The base of a small industrial arm has a service window in its right side. This part closes it and carries on the outer surface of the base. Measure x forward from the vertical axis, z up from the floor and y outward from the midplane.

- Recess in the base: flat floor at y = 72, x −74 to 53, z 27 to 167, corner radius 9.
- Window in that floor: 95 × 108 mm, centred in x at −10.5 and in z at 97. A foam strip 3 mm thick lies round it in a rebate 4 mm wide and 2 mm deep.
- M4 threads at x = −64 and 43, z = 37 and 157, right through the floor, which is 9 mm thick there.
- Surface to match: a barrel of radius 92.5 at z = 210, widening 1.5° downward. It blends by R20 into a flat flank behind, at y = 92 on the floor, leaning in 1.5°.
- Coolant splash and chips; IP54.
- Removed by hand tools for service.
- 500 a year.

The outer surface stands about 6 mm above the recess floor at the front upper corner and 22 to 25 mm along the middle of the barrel. A flat sheet can't follow that, so I cast the plate in A356 in sand and paint it.

The outline is 1 mm inside the recess all round, 125 × 138 mm, which leaves room for casting scatter and paint. Behind the window the plate is hollow, with a wall of about 6 mm.

Only the rim needs to be true. It is milled flat and is 15 mm wide. The foam takes the inner 4 mm, and the rest lies metal to metal, so the screws can't crush the foam further than its rebate allows. The threads lie outside the foam and open into the base, so the screws go in with medium thread locker, which seals them and still yields to hand tools.

The four screw heads sit in 9 mm pockets, with 6 mm of metal under each. They lie about flush at the front upper corner and below the surface elsewhere, and one length of screw serves all four corners although the plate's height varies. The plate is short enough to have its edges broken in a vibrating trough.

CAD program (CadQuery, mm):

```python
"""Side plate, in its place on the right side of the base: outward is -y here."""

import math
import cadquery as cq

BASE_H = 210
STOCK = 2.5  # left on cast faces that are machined
DRAFT = 1.5  # upright walls lean for the sand mould
SLOPE = math.tan(math.radians(DRAFT))
GAP = 1  # between the plate's outline and the recess, all round
CLEAR = {3: 3.4, 4: 4.5, 5: 5.5, 6: 6.6, 8: 9, 10: 11}
COUNTERBORE = {3: 6.5, 4: 9, 5: 9.5, 6: 11}
BARREL_R, BOX_X, BOX_Y, BOX_H, BOX_BLEND = 92.5, 170, 92, 184, 20
LUG_Y = 103
HATCH_X, HATCH_Y, HATCH_Z = -10.5, 72, 97  # middle of the hatch, on its seat
HATCH = (127, 140, 9)  # width, height, corner radius
HATCH_WINDOW = (95, 108, 12)
HATCH_SCREWS, HATCH_SEAT = (107, 120), 6


def hatch_plane(level):
    """The plane of the hatch at a level, looking outward."""
    return cq.Workplane("XZ", origin=(HATCH_X, -level, HATCH_Z))


def prism(width, height, r, start, draft):
    """A rectangle with round corners, drawn outward from a level; it narrows by draft."""
    outline = cq.Sketch().rect(width, height).vertices().fillet(r)
    return hatch_plane(start).placeSketch(outline).extrude(LUG_Y - start, taper=draft)


def barrel_radius(z, inset):
    return BARREL_R - inset + (BASE_H - z) * SLOPE


def base_wall(inset=0):
    """Barrel and rear box, drawn in by inset."""
    half_low, half_top = (BOX_Y - inset - z * SLOPE for z in (-STOCK, BOX_H))
    box = (
        cq.Workplane("YZ")
        .polyline([(-half_low, -STOCK), (half_low, -STOCK), (half_top, BOX_H), (-half_top, BOX_H)])
        .close()
        .extrude(-BOX_X)
    )
    barrel = (
        cq.Workplane("XZ")
        .polyline([(0, -STOCK), (barrel_radius(-STOCK, inset), -STOCK), (barrel_radius(BOX_H, inset), BOX_H), (0, BOX_H)])
        .close()
        .revolve(360, (0, 0), (0, 1))
    )
    return barrel.union(box)


# the outside follows the base, with the corner between barrel and box rounded
base_skin = (
    base_wall()
    .edges(cq.selectors.NearestToPointSelector((-33, -90, BOX_H / 2)))
    .fillet(BOX_BLEND)
)
width, height, r = HATCH
skin = prism(width - 2 * GAP, height - 2 * GAP, r - GAP, HATCH_Y - STOCK, DRAFT).intersect(base_skin)
room = prism(*HATCH_WINDOW, HATCH_Y - 2 * STOCK, 3).intersect(base_wall(6))

# rim
rim = hatch_plane(HATCH_Y).rect(width + 8, height + 8).extrude(-(STOCK + 1))
piece = skin.cut(room).cut(rim)

# screw holes and their pockets
result = (
    piece.copyWorkplane(hatch_plane(BOX_Y))
    .rarray(*HATCH_SCREWS, 2, 2)
    .cboreHole(CLEAR[4], COUNTERBORE[4], BOX_Y - HATCH_Y - HATCH_SEAT)
)
```
